- Joins a palletizing robot's turret to its waist bearing and its reducer. Heights are from the hub's lower end.
- Below: the reducer's output flange, 1 mm lower, with a shim between. It has 12 M10 threads on an 80 mm circle, and a tube of 55.95 mm that rises 14 mm past the hub's lower end.
- Around it: a crossed roller bearing, 115 bore, 240 outside, its top at 66. The inner ring has 12 M8 threads on 139; the rollers run on 178.
- A lip seal for a 210 mm shaft lies from 67 to 82.
- Above: the turret's floor plate at 119, with a 165 bore, 12 holes for M12 on 188 and one 10 mm dowel on the same circle, midway between two of them.
- Six cables and hoses rise through the middle.
- Loads: 2,000 N m of torque, about 5 kN m of tilting.
- 12 a year.

Everything here is round and concentric, so I turn it from C45 and drill it. The foot is a 114.98 mm spigot that passes through the bearing. At 66 mm a shoulder of 165 sits on the inner ring only. The full 210 mm starts 2 mm higher, so that it can't rub on the outer ring, and its rim is the seal's track.

Three screw circles must be reached from above, so the inside steps down. A 156 mm well takes the M8 heads, which reach out to 152. A 100 mm throat takes the M10 heads, which reach 96. The 56 mm bore at the bottom fits over the reducer's tube and centres the reducer.

On top, a 4 mm high pilot centres the floor plate, and 12 M12 threads 24 deep hold it. The tilting moment loads the worst of them by 4 x 5,000 / (12 x 0.188) = 8.9 kN, which is small for an M12.

The model, in FreeCAD:

```python
"""Waist hub. Stands on the crossed roller's inner ring; a shim fills the gap between its foot and the reducer's output flange."""

import math
import FreeCAD as App
import Part
from FreeCAD import Vector

POST_TOP = 725
FRAME_T = 25
DECK_T = 25
DECK_Z = POST_TOP + FRAME_T
DECK_TOP = DECK_Z + DECK_T
FACING = 1  # what the mill takes off a rolled face or a cut edge where something seats
NECK_FLOOR = 16
NECK_Z, CYCLO_Z = DECK_TOP - FACING, DECK_Z + FACING
WAIST_RING_BORE = 115
WAIST_RING_WIDE = 28
WAIST_RING_COUNT = 12
WAIST_RING_INNER_PCD = 139
WAIST_RING_SCREW = 8
RING_Z = NECK_Z + NECK_FLOOR
FLOOR_Z, HUB_SHIM = 870, 1
HUB_D = 210
HUB_Z, HUB_TOP = CYCLO_Z + HUB_SHIM, FLOOR_Z + FACING
HUB_PILOT = 165
HUB_PCD = 188
HUB_SCREWS = 12
HUB_WELL = 156
HUB_WELL_Z = 845
HUB_THROAT = 100
HUB_THROAT_Z = 775
HUB_BORE = 56
CYCLO_OUT_PCD = 80
CYCLO_OUT_SCREWS = 12
SHAFT_PLAY = 0.02
THREAD = {3: 0.5, 4: 0.7, 5: 0.8, 6: 1, 8: 1.25, 10: 1.5, 12: 1.75, 16: 2, 20: 2.5}
CORE = {3: 2.5, 4: 3.3, 5: 4.2, 6: 5, 8: 6.8, 10: 8.5, 12: 10.2, 16: 14, 20: 17.5}
CLEAR = {3: 3.4, 4: 4.5, 5: 5.5, 6: 6.6, 8: 9, 10: 11, 12: 13.5, 16: 17.5, 20: 22}
LEAD_IN = 0.5
WIDE_PLAY = 0.15
PILOT_H = 4


def polar(r, angle):
    return r * math.cos(math.radians(angle)), r * math.sin(math.radians(angle))


def circle(pcd, count):
    return [polar(pcd / 2, 360 * k / count) for k in range(count)]


HUB_DOWEL = polar(HUB_PCD / 2, 180 / HUB_SCREWS)


def drill(points, z, d, depth):
    return [Part.makeCylinder(d / 2, depth, Vector(x, y, z - depth)) for x, y in points]


def blind_thread(points, z, d, depth):
    return drill(points, z, d, depth) + drill(points, z, CORE[d], depth + 3 * THREAD[d])


def turned(*points, edge=LEAD_IN):
    """Half the section (r, z) of a round piece, listed anticlockwise, with its outer corners chamfered."""
    points = [Vector(r, 0, z) for r, z in points]
    corners = []
    for before, at, after in zip(points[-1:] + points, points, points[1:] + points[:1]):
        a, b = (at - before).normalize(), (after - at).normalize()
        corners += [at - a * edge, at + b * edge] if edge and at.x and a.cross(b).y < -0.99 else [at]
    return Part.Face(Part.makePolygon(corners + corners[:1]))


spigot, pilot = (WAIST_RING_BORE - SHAFT_PLAY) / 2, (HUB_PILOT - WIDE_PLAY) / 2
shoulder, top, well, throat = (z - HUB_Z for z in (RING_Z + WAIST_RING_WIDE, HUB_TOP, HUB_WELL_Z, HUB_THROAT_Z))
section = turned((HUB_BORE / 2, 0), (spigot, 0), (spigot, shoulder), (pilot, shoulder), (pilot, shoulder + 2), (HUB_D / 2, shoulder + 2), (HUB_D / 2, top),
                 (pilot, top), (pilot, top + PILOT_H),
                 (HUB_WELL / 2, top + PILOT_H), (HUB_WELL / 2, well), (HUB_THROAT / 2, well), (HUB_THROAT / 2, throat), (HUB_BORE / 2, throat))
hub = section.revolve(Vector(0, 0, 0), Vector(0, 0, 1), 360)

holes = blind_thread(circle(HUB_PCD, HUB_SCREWS), top, 12, 24)
holes += drill([HUB_DOWEL], top, 10, 16)
holes += drill(circle(WAIST_RING_INNER_PCD, WAIST_RING_COUNT), well, CLEAR[WAIST_RING_SCREW], well - shoulder)
holes += drill(circle(CYCLO_OUT_PCD, CYCLO_OUT_SCREWS), throat, CLEAR[10], throat)

result = hub.cut(holes).removeSplitter()
Part.show(result)
```
